Behind its wheels a cleaning robot wipes hard floors with a damp textile. It is glued under a plate that magnets hold to the robot, and the owner takes both off together to wash it. The plate is 6 mm above the floor. From the robot's centre, the plate's edge is an arc of 153 mm radius, closed by a straight front edge 61 mm behind the centre; the two front corners are rounded by 14 mm. Water enters through a groove 134 mm behind the centre, reaching 63.5 mm either side. In its dock the robot stands over a cut-out of 158 mm radius, limited to 141 mm either side, and the wet textile must not touch its edges. Yearly need is 60,000, plus spares.

The cloth has to press on the floor lightly along its whole area, soak up water from one groove and spread it. Felt 6.5 mm thick in a 6 mm gap is pressed by 0.5 mm: enough for contact, without lifting the wheels.

I let it stand 3 mm past the plate, and up to 6 mm at the front corners, so that soft felt, not the plate's hard edge, meets the edges of rugs. That gives an arc of 156 mm radius and a front edge 58 mm behind the centre. The front corners are rounded by 14 mm, so they don't catch and fold. Rounded like this, it reaches 136 mm to each side and keeps 2 mm or more from the dock's cut-out. The area is about 200 cm². A flat outline with no holes is cut from sheet with one die, which also keeps spares cheap.

The part in OpenSCAD (millimetres):

```openscad
// Mop cloth.

$fn = 96;

MOP_Z = 6;
MOP_Y = 58;
MOP_R = 156;
CORNER_R = 14;

module mop_outline() {
    offset(r = CORNER_R)
        offset(delta = -CORNER_R)
            intersection() {
                circle(r = MOP_R, $fn = 360);
                translate([-200, MOP_Y])
                    square([400, 200 - MOP_Y]);
            }
}

linear_extrude(height = MOP_Z + 0.5)
    mop_outline();
```
